The panel closes the front of an exoskeleton's rear electronics shell and backs the foam pad that the wearer leans on, with up to 200 N at mid-height. Taking the middle of the shell's lower front edge as datum, that edge is flat for 70 mm to each side and then curves forward at a radius of 110 mm; the shell is 227 mm high, 170 wide at the bottom and 360 at the top, and six posts of 8 mm with 2.3 mm pilot holes stand at x ±62 and heights of 24, 118 and 212 mm, their ends 3 mm behind the edge. The control computer's sockets, at x 24 to 42 and heights between 50 and 82 mm, reach to 2.4 mm behind the edge. The pad needs a smooth face, the place is indoors with sweat and dust, and 50 panels are needed a year.

The panel has to follow a curved edge, reach six posts and leave nothing standing out under the pad. I print it in PA12 and paint it: a wide curved sheet with bosses would need a mould otherwise, and 50 a year don't justify one.

It is 6 mm thick, all of it on the pad's side of the edge, and follows the shell's curve. I give the whole load to the 94 mm high strip at the middle pair of posts, spread by the pad over the 124 mm between them: 200 x 124 / 8 = 3,100 N mm on 94 x 6² / 6 = 564 mm³, or 5.5 MPa, about a ninth of PA12's 48 MPa. It is stiffness that sets the thickness. A 3 mm panel would be strong enough, at 22 MPa, but at a modulus of 1,700 MPa the same strip would sag 5 x 200 x 124³ / (384 x 1,700 x 94 x 3³ / 12) = 14 mm, and the computer's sockets are only 2.4 mm behind it. At 6 mm it sags an eighth of that, 1.7 mm, and stays clear.

Behind each screw a boss of 10 mm bridges the 3 mm to its post. That leaves depth for a 6.5 mm seat, 6 mm deep, so the screw heads lie below the face. The lower part is 178 mm wide at the bottom, 4 mm past the shell on each side, and widens upward to the full 360 mm.

The model, in OpenSCAD:

```openscad
// Lumbar panel. The origin lies 118 mm in front of the datum; x runs to the wearer's left, y backward, z up.

$fn = 96;

BAND_TOP = 227;
WING_FRONT = 10;
PANEL_BACK = 118;
PANEL_FLAT = 70;
PANEL_R = 110;
PANEL_T = 6;  // at 3 thick it would sag onto the computer's sockets
POST_GAP = 3;  // from the panel's back to the shell's posts
PANEL_EDGE = [[89, 0, 30], [119, 70, 60], [186, 128, 0]];
PANEL_SCREWS = [for (x = [-62, 62], z = [24, 118, 212]) [x, z]];
FAR = 400;
eps = 0.01;

function both_halves(half) = concat(
    half,
    [for (i = [len(half) - 1 : -1 : 0]) [-half[i].x, half[i].y, half[i].z]]
);

// The arc of radius r that rounds corner p between its neighbours a and b.
function fillet(a, p, b, r, steps = 32) =
    let (
        u = (a - p) / norm(a - p),
        v = (b - p) / norm(b - p),
        half = acos(u * v) / 2,
        centre = p + (u + v) / norm(u + v) * r / sin(half),
        spoke = p + u * r / tan(half) - centre,
        start = atan2(spoke.y, spoke.x),
        sweep = sign(cross(p - a, b - p)) * (180 - 2 * half)
    )
    [for (i = [0 : steps])
        let (t = start + sweep * i / steps)
        centre + r * [cos(t), sin(t)]];

// A face from corners [x, y, radius].
module outline(corners) {
    n = len(corners);
    points = [for (c = corners) [c.x, c.y]];
    polygon([for (i = [0 : n - 1])
        each (corners[i].z > 0
            ? fillet(points[(i + n - 1) % n], points[i], points[(i + 1) % n], corners[i].z)
            : [points[i]])]);
}

module panel_path(inset = 0) {
    hull()
        for (x = [-PANEL_FLAT, PANEL_FLAT])
            translate([x, PANEL_BACK - PANEL_R])
                circle(PANEL_R - inset, $fn = 360);
}

module panel_plan() {
    intersection() {
        difference() {
            panel_path();
            panel_path(PANEL_T);
        }
        translate([-FAR, WING_FRONT])
            square([2 * FAR, FAR]);
    }
}

module tongue_view() {
    outline(both_halves(concat(
        PANEL_EDGE,
        [[FAR, PANEL_EDGE[2].y, 0], [FAR, BAND_TOP, 0]]
    )));
}

// Cylinders along y at the panel's screws, from y0 to y1.
module discs(diameter, y0, y1) {
    for (p = PANEL_SCREWS)
        translate([p.x, y0, p.y])
            rotate([-90, 0, 0])
                cylinder(d = diameter, h = y1 - y0);
}

difference() {
    union() {
        intersection() {
            translate([0, 0, -1])
                linear_extrude(BAND_TOP + 2)
                    panel_plan();
            rotate([90, 0, 0])
                linear_extrude(2 * FAR, center = true)
                    tongue_view();
        }
        // Sunk screw seats under the pad
        discs(10, PANEL_BACK - 1, PANEL_BACK + POST_GAP);
    }
    discs(6.5, PANEL_BACK - PANEL_T - eps, PANEL_BACK);
    discs(3.2, PANEL_BACK - PANEL_T - eps, PANEL_BACK + POST_GAP + eps);
}
```
